This side wall holds one wheel, its motor and its travel sensor on a small robot. Datum: centre line x 0, wheel axis y 0, floor z 0.

- Stands on a board at z 3.4, notched from x 20.4 over y ±5.1; 2 mm screws come up at (19, −22) and (19, 20.5).
- Axle: 3 mm, y 0, z 12.25, with an M3 nut inboard. Load 7.3 N upward at x 29.35.
- Motor: 8.5 mm across, axis y 11.36, z 8.00, front face at x 21.3. It must be replaceable.
- Bearing 2 × 5 × 2.5 mm, axis y 18.15, z 11.47, outer face at x 21.7.
- Fan bridge: underside z 13.2, 2 mm screws at (19, −25.8) and (19, −18.1), 15 N down.
- Battery: x up to 15, y −5.3 to 6.7, z from 5.4 up. Keep it off a 29.5 mm impeller centred at (0, −21.7), z 4–11.
- Two 0.7 mm wires drop at (11.4, −8.2).
- Pinion turns from x 21.9 outward.

Ten a year.

Several axes must keep their places in one wall, and ten a year suits a PETG print with reamed seats.

The wall is 5.2 mm thick, from x 16.5 to 21.7. The nut sits in a hexagonal pocket 2.8 mm deep, below the face beside the battery, and 2.4 mm of wall is left for it to clamp. The axle's moment is 7.3 N × 7.65 mm = 56 N mm.

A sleeve lengthens the motor's seat to 8.2 mm, and a 0.4 mm lip stops the motor. Under the motor only 0.34 mm of plastic would remain above the board, so the seat is slit there, 4.4 mm wide. Only a drop of cyanoacrylate goes in at each edge of the slit, so that a worn motor can be pushed out inboard once the wall is off its board. Motor and bearing seats have 0.03 mm play for bonding.

A cheek reaches in to x 4.7 between battery and impeller and follows the impeller at 0.5 mm. A slot in it, 3.2 × 1.4 mm, guides both wires. A tongue, 1.2 mm thick, stands in the board's notch and keeps the wall from shifting inward by more than 0.1 mm. It is 9 mm long and has 0.6 mm to spare at each end, so lengthways and outward the screws, in 2.2 mm holes, hold the wall's place.

The model, in CadQuery:

```python
"""Left mount. Side wall that carries the axle, the drive motor, the encoder and one end of the fan bridge."""

import math
import cadquery as cq

LEAD_IN = 0.3
CLEARANCE = 2.2
BOARD_T = 1.2
DECK = CLEARANCE + BOARD_T
ROUTER_R = 0.5
MODULE = 0.5
WHEEL_TEETH, PINION_TEETH, ENCODER_TEETH = 40, 8, 22
PINION_SHIFT = 0.25
DRIVE_CENTRES = MODULE * ((WHEEL_TEETH + PINION_TEETH) / 2 + PINION_SHIFT)
ENCODER_CENTRES = MODULE * ((ENCODER_TEETH + PINION_TEETH) / 2 + PINION_SHIFT)
TYRE_D = 24.5
AXLE_Z = TYRE_D / 2
MOTOR_ANGLE = -20.5  # from the axle to the motor, below the horizontal
ENCODER_ANGLE = 27
MOTOR_Y = DRIVE_CENTRES * math.cos(math.radians(MOTOR_ANGLE))
MOTOR_Z = AXLE_Z + DRIVE_CENTRES * math.sin(math.radians(MOTOR_ANGLE))
ENCODER_Y = MOTOR_Y + ENCODER_CENTRES * math.cos(math.radians(ENCODER_ANGLE))
ENCODER_Z = MOTOR_Z + ENCODER_CENTRES * math.sin(math.radians(ENCODER_ANGLE))
FAN_Y = -21.7
MOTOR_D = 8.5
BOND_PLAY = 0.03  # in a reamed seat
MOTOR_SEAT_D = MOTOR_D + BOND_PLAY  # the motor is bonded in
MOUNT_IN, MOUNT_OUT = 16.5, 21.7
MOUNT_T = MOUNT_OUT - MOUNT_IN
MOUNT_X = 19  # the line of its screws
MOUNT_TOP = 17.2
MOUNT_FRONT, MOUNT_STEP, MOUNT_KNEE, MOUNT_REAR = -28.9, -14.2, 17.6, 23
MOUNT_TAIL_Z, MOUNT_TAIL_R, CORNER_R = 11.6, 4, 0.5
SLEEVE_D, SLEEVE_L, SLEEVE_GAP, SLEEVE_FRONT_H = 11, 3.4, 4.4, 3
MOTOR_LIP, MOTOR_LIP_D = 0.4, 7.5  # the lip's thickness and the opening in it
MOTOR_X = MOUNT_OUT - MOTOR_LIP
TONGUE_L = 10
TONGUE_T = 1.2
TONGUE_H = 1.0
MOUNT_SCREWS_Y = (-22, 20.5)
PILOT_D = 1.6
PILOT_DEPTH = 5.4
GUARD_X, GUARD_Y, GUARD_TOP, GUARD_GAP = 4.7, -11.5, 11.3, 0.5  # the cheek between the battery and the impeller
LEAD_SLOT_L, LEAD_SLOT_W = 3.2, 1.4
AXLE_D = 3
NUT_AF = 5.5
NUT_POCKET = 2.8
ENCODER_BEARING = (2, 5, 2.5)  # MR52ZZ
ENCODER_WAY_D = 4.4
IMPELLER_D = 29.5
BRIDGE_T = 4
BRIDGE_REAR = -6.3
BRIDGE_SCREWS_Y = (-25.8, -18.1)
PAD_T = 2
BATTERY_Z = DECK + PAD_T
MOTOR_PADS_AT = (11.4, -8.2)


def turned(y, z, *points):
    """A half section (radius, x) revolved about the line along x through (y, z)."""
    return cq.Workplane("YX", origin=(0, y, z)).polyline(points).close().revolve()


seat = MOUNT_TOP - BRIDGE_T
mount = (
    cq.Workplane("YZ", origin=(MOUNT_IN, 0, 0))
    .polyline([(MOUNT_FRONT, DECK), (MOUNT_REAR, DECK), (MOUNT_REAR, MOUNT_TAIL_Z), (MOUNT_KNEE, MOUNT_TOP),
               (MOUNT_STEP, MOUNT_TOP), (MOUNT_STEP, seat), (MOUNT_FRONT, seat)])
    .close()
    .extrude(MOUNT_T)
    .edges("|X")
    .filter(lambda e: e.Center().y > 0 and e.Center().z > DECK + 1)
    .fillet(MOUNT_TAIL_R)
    .faces("<X or >X")
    .edges()
    .filter(lambda e: e.Center().y > MOUNT_STEP + 1 and e.Center().z > DECK + 1)
    .chamfer(LEAD_IN)
    .edges("|Z").edges("<Y").edges(">X")
    .fillet(CORNER_R)
)

# Sleeve round the motor, cut off at the deck, and in front to leave the battery its room
sleeve = (
    cq.Sketch()
    .circle(SLEEVE_D / 2)
    .push([
        (0, DECK - MOTOR_Z - SLEEVE_D / 2),
        (-MOTOR_D / 2 - SLEEVE_D / 2, 0),
        (-SLEEVE_D / 2, SLEEVE_FRONT_H - SLEEVE_D / 2),
    ])
    .rect(SLEEVE_D, SLEEVE_D, mode="s")
)
mount = mount.union(
    cq.Workplane("YZ", origin=(MOUNT_IN, MOTOR_Y, MOTOR_Z)).placeSketch(sleeve).extrude(-SLEEVE_L)
)

# Cheek that keeps the battery, and the motor's leads in their slot, off the impeller
guard = (
    cq.Workplane("XY", origin=(0, 0, GUARD_TOP))
    .polyline([(GUARD_X, GUARD_Y), (MOUNT_IN, GUARD_Y), (MOUNT_IN, BRIDGE_REAR), (GUARD_X, BRIDGE_REAR)])
    .close()
    .extrude(BATTERY_Z - GUARD_TOP)
    .pushPoints([(0, FAN_Y)])
    .circle(IMPELLER_D / 2 + GUARD_GAP)
    .cutBlind(BATTERY_Z - GUARD_TOP)
    .pushPoints([MOTOR_PADS_AT])
    .slot2D(LEAD_SLOT_L, LEAD_SLOT_W)
    .cutBlind(BATTERY_Z - GUARD_TOP)
)
mount = mount.union(guard)

# Tongue that stands in the board's notch and keeps the mount from shifting inward
tongue = (
    cq.Workplane("XY", origin=(MOUNT_OUT - TONGUE_T, 0, DECK - TONGUE_H))
    .box(TONGUE_T, TONGUE_L - 2 * ROUTER_R, TONGUE_H, centered=(False, True, False))
    .edges("|X and <Z")
    .chamfer(LEAD_IN)
)
mount = mount.union(tongue)

# Motor seat with a lip to stop on; it is slit toward the deck, where the glue goes in
mouth, r = MOUNT_IN - SLEEVE_L, MOTOR_SEAT_D / 2
mount = mount.cut(
    turned(MOTOR_Y, MOTOR_Z, (0, mouth), (r + LEAD_IN, mouth), (r, mouth + LEAD_IN), (r, MOTOR_X),
           (MOTOR_LIP_D / 2, MOTOR_X), (MOTOR_LIP_D / 2, MOUNT_OUT), (0, MOUNT_OUT))
)
mount = mount.cut(
    cq.Workplane("XY", origin=(mouth, MOTOR_Y, DECK))
    .box(MOTOR_X - mouth, SLEEVE_GAP, MOTOR_D / 2, centered=(False, True, False))
)

# Encoder bearing seat
r, floor = (ENCODER_BEARING[1] + BOND_PLAY) / 2, MOUNT_OUT - ENCODER_BEARING[2]
mount = mount.cut(
    turned(ENCODER_Y, ENCODER_Z, (0, mouth), (ENCODER_WAY_D / 2, mouth), (ENCODER_WAY_D / 2, floor), (r, floor),
           (r, MOUNT_OUT - LEAD_IN), (r + LEAD_IN, MOUNT_OUT), (0, MOUNT_OUT))
)

# Axle bore and the pocket for its nut
mount = (
    mount.copyWorkplane(cq.Workplane("YZ", origin=(MOUNT_OUT, 0, 0)))
    .pushPoints([(0, AXLE_Z)])
    .cskHole(AXLE_D, AXLE_D + 2 * LEAD_IN, 90, MOUNT_T)
    .copyWorkplane(cq.Workplane("YZ", origin=(MOUNT_IN, 0, 0)))
    .pushPoints([(0, AXLE_Z)])
    .polygon(6, (NUT_AF + 0.2) / math.cos(math.pi / 6))
    .cutBlind(NUT_POCKET)
)

# Pilot holes: two for the bridge's screws, two from below
mount = (
    mount.copyWorkplane(cq.Workplane("XY", origin=(0, 0, seat)))
    .pushPoints([(MOUNT_X, y) for y in BRIDGE_SCREWS_Y])
    .cskHole(PILOT_D, PILOT_D + 2 * LEAD_IN, 90, PILOT_DEPTH)
    .copyWorkplane(cq.Workplane("YX", origin=(0, 0, DECK)))
    .pushPoints([(y, MOUNT_X) for y in MOUNT_SCREWS_Y])
    .cskHole(PILOT_D, PILOT_D + 2 * LEAD_IN, 90, PILOT_DEPTH)
)

result = mount
```
